Design the hollow body that carries a tube laser's rear jaws ahead of their drive gear. It is what lets the jaws reach deep into the next chuck and waste less tube.

- Length: 369 mm. It must enter a 226 mm bore with at least 8 mm clear all round.
- Front: a jaw face plate, 189.45 mm across, starts 1 mm ahead of the body and reaches 29 mm into it. Rear: the gear's spigot, also 189.45 mm, reaches in 28 mm. Both have sixteen radial M8 threads at mid-depth, 14 mm from the body's ends, evenly spaced from 11.25 degrees.
- Between them, sliding wedges with round backs of 189.44 mm need a guide.
- Grease must get in at 0, 90, 180 and 270 degrees, 14 and 124 mm from the front, by M6 nipples with heads 3 mm high.
- Loads: 18.4 kN along the axis, 475 N m of torque, and 1.5 kN of tube weight at the front. Two opposite wedges also press outward on the bore, with up to 7 kN each.
- 60 a year.

Plate, gear and wedges all want the same diameter, so one straight bore does three jobs. It is ground to 189.5 mm end to end, which centres both spigots and guides the wedges. Stock honed tube doesn't serve: its bore is 180 or 190 mm, and 190 is already too wide. Seamless C45 tube, 219.1 x 20 mm, is sawn, turned outside, bored, drilled, spot-faced, and ground in the bore and on both ends.

The outside is 205 mm, which clears the 226 mm bore by 10.5 mm. On the plain round, the nipples' heads would leave only 7.5 mm and miss the 8 mm by 0.5 mm. So each nipple's hole has a spot face 12 mm wide and 1 mm deep, which leaves 8.5 mm. The wall under it is still 6.75 mm, so a nipple's 6 mm thread ends short of the wedges.

Bending under the tube hardly matters: 1.5 kN at 0.4 m gives under 5 MPa, even across the screw holes. The wedges load the wall far more. Two opposite forces of 7 kN bend a ring of 98.6 mm mean radius with 0.318 x 7 kN x 98.6 mm, or 220 N m. If 150 mm of the length shares this, the stress is roughly 146 MPa, about half of C45's yield. The rear nipples' spot faces lie right where the wedges press: even if the whole 150 mm were only 6.75 mm thick, the stress would be about 193 MPa, still under two thirds of the yield. The 7.75 mm wall is there for this and for the countersunk heads, which sink about 4.5 mm, so that only their edges stand proud of the round, by 0.4 mm.

Each end has sixteen countersunk holes. An M8 screw at 25 N m clamps with about 15.6 kN. At a friction of 0.15, sixteen hold 37 kN. The axial load and the torque, which is 5 kN at the joint, combine to 19 kN. Eight screws would hold only 18.7 kN and could creep. Eight 6 mm holes take the nipples.

CAD program (CadQuery, mm):

```python
"""Chuck nose."""

import cadquery as cq

CLEAR = {3: 3.4, 4: 4.5, 5: 5.5, 6: 6.6, 8: 9, 10: 11, 12: 13.5, 16: 17.5}
SUNK_HEAD = 2.24  # ISO 10642: head over thread
NOSE_X, NOSE_D, NOSE_SEAT, NOSE_SPIGOT = (6401, 6770), 205, 189.5, 28
NOSE_SCREW = (8, 20)
NOSE_SCREW_COUNT = 16
NOSE_SCREWS = [(k + 0.5) * 360 / NOSE_SCREW_COUNT for k in range(NOSE_SCREW_COUNT)]
FACE_X, FACE_T = 6400, 30
GREASE_WAYS = (FACE_T / 2, 125)  # behind the face: to the jaws' slots, and to the wedges
NIPPLE_SEAT = (12, 1)  # spot face that sinks a nipple's head: width and depth


def sunk_hole(d, depth):
    """The cutter of a countersunk hole for an ISO 10642 screw, with its mouth on the nose at +x."""
    mouth, bore, head = NOSE_D / 2, CLEAR[d] / 2, SUNK_HEAD * d / 2
    over = 1  # the cone runs on out of the metal
    return (
        cq.Workplane("XZ")
        .polyline([
            (mouth - depth, 0),
            (mouth + over, 0),
            (mouth + over, head + over),
            (mouth - (head - bore), bore),
            (mouth - depth, bore),
        ])
        .close()
        .revolve(360, (0, 0), (1, 0))
    )


def radial(body, tool, z, angles=NOSE_SCREWS):
    """Cuts a row of holes around the nose at height z."""
    for a in angles:
        body = body.cut(tool.translate((0, 0, z)).rotate((0, 0, 0), (0, 0, 1), a))
    return body


JAW_ANGLES, NOSE_LAG = (0, 90, 180, 270), NOSE_X[0] - FACE_X


def grease_nipple():
    side = cq.Workplane("YZ", origin=(NOSE_D / 2, 0, 0))
    seat = side.circle(NIPPLE_SEAT[0] / 2).extrude(NIPPLE_SEAT[1], both=True)
    way = cq.Workplane("YZ", origin=(NOSE_D / 2, 0, 0)).circle(3).extrude(10, both=True)
    return way.union(seat)


def make_chuck_nose():
    """Its ground bore centres the face and guides the wedges."""
    length = NOSE_X[1] - NOSE_X[0]
    nose = cq.Workplane("XY").circle(NOSE_D / 2).circle(NOSE_SEAT / 2).extrude(length)
    screw = sunk_hole(NOSE_SCREW[0], 10)
    for z in (FACE_T / 2 - NOSE_LAG, length - NOSE_SPIGOT / 2):
        nose = radial(nose, screw, z)
    nipple = grease_nipple()
    for z in GREASE_WAYS:
        nose = radial(nose, nipple, z - NOSE_LAG, JAW_ANGLES)
    return nose


result = make_chuck_nose()
```
